- The removable cover over a robot's 48 V battery; it also carries the controls. 100 a year, from a tool that only opens and shuts.
- Datum: the frame's back face, its middle, and heights from the frame's bottom edge.
- Battery: 156 mm wide, 80 mm deep, from 104 to 300 mm up, directly on the face.
- It stands in an opening in the back cover, 186 mm wide from 156 to 367 mm up, with 43 mm radii at the top corners. Below 156 mm the opening is 200 mm wide and runs out at that cover's lower edge.
- Frame threads, M3: 36 mm either side at 86 mm up, 48 mm either side at 346 mm up.
- Controls with 16 mm threads: a stop button, 34 mm deep behind the panel, within easy reach; an on-off button and a charging socket, 24 mm deep.
- Warm air from the chest must get out.

A battery sits behind this cover, so I choose a flame-retardant PC-ABS. It is moulded as one open tub, 184 × 294 mm at the rim, with 2.4 mm walls and 1° of draft. In the back cover's opening the draft leaves it a gap of about 1.5 mm at the top, and at the sides down to 156 mm. Below that the gap at each side is about 9 mm, and the back cover doesn't border the tub's bottom.

The outside stands 92 mm off the frame's back face. That leaves about 10 mm behind the battery. All three controls sit above the battery's top edge, where their bodies have room: the stop button in the middle at 332 mm, the other two beside it at 316 mm.

Four hollow posts reach down to the frame, and their screws go in from outside. The posts are some 90 mm long, so their wells are 9 mm wide, for stout core pins that don't bend in the mould. Ten slots, 100 × 4 mm, let the air out. They face the way the tool opens, as do the control holes.

The model, in CadQuery:

```python
"""Backpack. y = 0 is the middle of the frame's depth, so its back face is y = 50; z = 0 is its bottom edge."""

import math
import cadquery as cq

CLEAR = {2.5: 2.9, 3: 3.4, 4: 4.5, 5: 5.5, 6: 6.6, 8: 9, 10: 11, 12: 13}
WALL = 2.4
DRAFT = 1
POST_FLOOR = 3
POST_WALL = 1.5
PACK_WELL = 9
FRAME_Y = 44
FRAME_T = 6
PACK_POSTS = ((-36, 86), (36, 86), (-48, 346), (48, 346))
PACK, PACK_DEPTH = (-92, 92, 72, 366, 42), 142
STOP_AT = (0, 332)
ON_AT = (34, 316)
CHARGE_AT = (-34, 316)
FAR = 400

POST_Y = FRAME_Y + FRAME_T
PACK_RIM = POST_Y + 2


def taper(x, y, z, d):
    """A drafted pin that widens outwards, along y."""
    return cq.Workplane(
        obj=cq.Solid.makeCone(
            d / 2,
            d / 2 + 150 * math.tan(math.radians(DRAFT)),
            150,
            cq.Vector(x, y, z),
            cq.Vector(0, 1, 0),
        )
    )


def pack_body(wall=0.0):
    """The backpack's outside, or with wall the room in it."""
    u0, u1, v0, v1, r = PACK
    plan = (
        cq.Sketch()
        .rect(v1 - v0 - 2 * wall, u1 - u0 - 2 * wall)
        .vertices()
        .fillet(r - wall)
    )
    return (
        cq.Workplane("ZX", origin=((u0 + u1) / 2, PACK_RIM - 1 - wall, (v0 + v1) / 2))
        .placeSketch(plan)
        .extrude(PACK_DEPTH - PACK_RIM + 1, taper=DRAFT)
        .faces(">Y")
        .edges()
        .fillet(16 - wall)
    )


def make_backpack():
    """The battery's door, with the stop button, the on-off button and the charging socket."""
    pack = pack_body().cut(pack_body(WALL))
    pack = pack.cut(
        cq.Workplane("ZX").rect(2 * FAR, 2 * FAR).extrude(PACK_RIM)
    )

    # hollow posts out into the wall, with the holes that the screws go down, from outside
    inside = pack_body(WALL / 2)
    for x, z in PACK_POSTS:
        post = taper(x, POST_Y, z, PACK_WELL + 2 * POST_WALL).intersect(inside)
        screw = (
            cq.Workplane("ZX", origin=(x, POST_Y, z))
            .circle(CLEAR[3] / 2)
            .extrude(POST_FLOOR)
        )
        pack = (
            pack.union(post)
            .cut(taper(x, POST_Y + POST_FLOOR, z, PACK_WELL))
            .cut(screw)
        )

    outside = cq.Workplane("XZ", origin=(0, PACK_DEPTH, 0))
    buttons = (
        outside.pushPoints([STOP_AT, ON_AT, CHARGE_AT])
        .circle(16.4 / 2)
        .extrude(WALL)
    )
    # air outlets
    outlets = (
        outside.pushPoints([(0, z) for z in range(132, 290, 16)])
        .slot2D(100, 4)
        .extrude(5)
    )
    return pack.cut(buttons).cut(outlets)


result = make_backpack()
```
